This plate rises 62 mm with a turntable that carries 500 kg, up to 100 mm off its axis. The load's centre may be 1 m above the floor, 0.78 m above this plate's underside, and in an emergency the brakes slow it at 1.46 m/s². Datum: table axis, x forward, y left, z = 0 at the underside.

**Below**
- Four guide posts, 60 mm across, at x = −75 and 142, y = ±98; four M8 each on 45 mm.
- Two lift nuts at y = ±96: 62 mm rubber seats, 4.5 mm thick, with 8 × 16 shoulder screws at x = ±23.5. Screw ends, 30 mm across, reach z = 1.4.
- Motor at x = −175: 80 mm flange at z = 6, 60 × 3 pilot, four M6 on 70 mm; a 36 mm gear hub passes through.
- Flag: M4 at x = 63 and 77, y = 102.

**Above**
- Slewing ring, bore 170: eight M8 on 194 mm, 8 mm dowels at 157.5° and −22.5°.
- Gear guard: M5 at x = −175, y = ±50.

M12 switch at radius 132, 198°. A camera with a 70 mm lamp hangs from the ring in the middle and looks up; its arm reaches radius 80 mm. Battery at x = −226; lift motor beside the plate, from x = 176 forward; cover opening 510 mm. 200 a year.

Many neighbours must agree in position, so the plate is milled from 6061-T6, with pilot, dowel seats and other holes cut from the underside in one set-up. The top is faced and counterbored in a second. It is anodised.

It is 19 mm thick. Half the ring's load acts 2 × 97 / π = 62 mm off the line through the nuts: 152 N m, and up to 245 N m more with the load 100 mm aft. An emergency stop adds up to 500 × 1.46 × 0.78 / 2 = 285 N m. The section there, less its pockets and the ring's M8 holes, has a modulus of 5.5 cm³ and then bears about 125 MPa, half of the alloy's yield.

The opening follows the ring's 170 mm bore, but is cut flat at y = ±62, because the nuts' rubber seats begin at y = 65. Pockets 3 mm deep clear the screw ends.

One dowel has a close hole of 8.03 mm. The other has a radial slot, which takes up scatter in their distance.

Posts and nuts get clearance holes, so they can find their line before tightening. The tail narrows to 100 mm round the motor and ends at x = −221, 5 mm from the battery and well inside the cover's opening.

The part in CadQuery (millimetres):

```python
"""Platform."""

import math
import cadquery as cq

CLEAR = {3: 3.4, 4: 4.5, 5: 5.5, 6: 6.6, 8: 9, 10: 11}
SINK = 2.24  # head of an ISO 10642 screw, in diameters
COUNTERBORE = {5: (10, 5.5), 6: (11, 6.5), 8: (15, 8.5)}
SLIP = 0.03  # added to the hole that a dowel slides into
EDGE_BREAK = 0.5  # chamfer on the large plates' edges that a hand meets, and lead-in for their dowels
TURN_HEAD_SIZE, TURN_HEAD_PILOT, TURN_HEAD_SCREW = 80, 60, 6
HEAD_BOLTS = 70
PILOT_H = 3
SCREW_Y = 96
COLUMN_X = (-75, 142)
COLUMN_Y = 98
COLUMN_BOLTS = 45
PLATFORM_T = 19
PLATFORM_OUTLINE, PLATFORM_R, PLATFORM_FLATS = [(170, 128), (-110, 128), (-221, 50)], 18, 124
NUT_BOLTS = 47
PAD_FITTED = 4.5
LINK_D = 8
LINK_L = 16
LINK_SINK = 15
STOP_ROOM = (34, 3)
SENSOR_D = 12
FLAG_HOLES = (14, 102)
LIMIT_X = 70
RING_BORE = 170
INNER_BOLTS = 194
MODULE = 2.5
RING_TEETH = 120
PINION_TEETH = 20
PINION_X = -MODULE * (RING_TEETH + PINION_TEETH) / 2
PINION_HOLE = 44
TURN_POCKET = 6
NIP_EARS = 100
DOWEL_D = 8
DOWEL_ANGLES = (157.5, 112.5)
PLATFORM_DOWEL = DOWEL_D + SLIP
DOWEL_SLOT = DOWEL_D + 1.5, DOWEL_D + 0.1  # the second clocks in a radial slot, which takes up the scatter of their distance
ZERO_R, ZERO_ANGLE = 132, 198


def polar(r, angle):
    return r * math.cos(math.radians(angle)), r * math.sin(math.radians(angle))


def ring(d, count, start=0, at=(0, 0)):
    return [(at[0] + x, at[1] + y) for x, y in (polar(d / 2, start + k * 360 / count) for k in range(count))]


def grid(dx, dy, at=(0, 0)):
    """The corners of a rectangle, the right side (-y) first; two points if dx or dy is 0."""
    return [(at[0] + x, at[1] + y) for y in sorted({-dy / 2, dy / 2}) for x in sorted({-dx / 2, dx / 2})]


COLUMNS = [(x, side * COLUMN_Y) for side in (-1, 1) for x in COLUMN_X]
SPINDLES = grid(0, 2 * SCREW_Y)
COLUMN_SCREWS = [p for at in COLUMNS for p in ring(COLUMN_BOLTS, 4, 45, at)]
NIP_SCREWS = grid(0, NIP_EARS, (PINION_X, 0))
TUBE_SCREWS = [p for at in SPINDLES for p in grid(NUT_BOLTS, 0, at)]
TURN_SCREWS = ring(HEAD_BOLTS, 4, 45, (PINION_X, 0))
FLAG_SCREWS = grid(FLAG_HOLES[0], 0, (LIMIT_X, FLAG_HOLES[1]))
INNER_DOWELS = ring(INNER_BOLTS, 2, DOWEL_ANGLES[0])


def platform_blank():
    corners = PLATFORM_OUTLINE + [(x, -y) for x, y in PLATFORM_OUTLINE[::-1]]
    return cq.Workplane("XY").polyline(corners).close().extrude(PLATFORM_T).edges("|Z").fillet(PLATFORM_R)


def platform_opening():
    return (
        cq.Workplane("XY")
        .circle(RING_BORE / 2)
        .extrude(PLATFORM_T)
        .intersect(cq.Workplane("XY").box(2 * RING_BORE, PLATFORM_FLATS, 3 * PLATFORM_T))
        .edges("|Z")
        .edges("<Y or >Y")
        .fillet(PLATFORM_R)
    )


PLATFORM_BORES = [(COLUMN_SCREWS, CLEAR[8], *COUNTERBORE[8]), (TUBE_SCREWS, CLEAR[LINK_D], LINK_SINK, PLATFORM_T + PAD_FITTED - LINK_L)]
PLATFORM_POCKETS = [([(PINION_X, 0)], TURN_HEAD_SIZE + 2, TURN_POCKET), ([(PINION_X, 0)], TURN_HEAD_PILOT, TURN_POCKET + PILOT_H + 0.5), (SPINDLES, *STOP_ROOM)]
PLATFORM_THREADS = {8: ring(INNER_BOLTS, 8), 5: NIP_SCREWS, 4: FLAG_SCREWS}


def dowel_seats(dowels, d):
    """A hole of the diameter d for the first dowel, and a radial slot for the second."""
    hole, (x, y) = dowels
    return (
        cq.Workplane("XY")
        .pushPoints([hole])
        .circle(d / 2)
        .extrude(PLATFORM_T)
        .pushPoints([(x, y)])
        .slot2D(*DOWEL_SLOT, math.degrees(math.atan2(y, x)))
        .extrude(PLATFORM_T)
    )


platform = (
    platform_blank()
    .cut(platform_opening())
    .faces("<Z")
    .edges()
    .chamfer(EDGE_BREAK)
    .cut(dowel_seats(INNER_DOWELS, PLATFORM_DOWEL))
    .faces(">Z")
    .edges()
    .chamfer(EDGE_BREAK)
)
for points, d, deep in PLATFORM_POCKETS:
    platform = platform.cut(cq.Workplane("XY").pushPoints(points).circle(d / 2).extrude(deep))
for d, points in ((PINION_HOLE, [(PINION_X, 0)]), (SENSOR_D, [polar(ZERO_R, ZERO_ANGLE)]), *PLATFORM_THREADS.items()):
    platform = platform.faces(">Z").workplane(origin=(0, 0, 0)).pushPoints(points).hole(d)
for points, hole, d, deep in PLATFORM_BORES:
    platform = platform.faces(">Z").workplane(origin=(0, 0, 0)).pushPoints(points).cboreHole(hole, d, deep)
platform = (
    platform.faces(">Z")
    .workplane(origin=(0, 0, 0))
    .pushPoints(TURN_SCREWS)
    .cskHole(CLEAR[TURN_HEAD_SCREW], SINK * TURN_HEAD_SCREW, 90)
)

result = platform
```
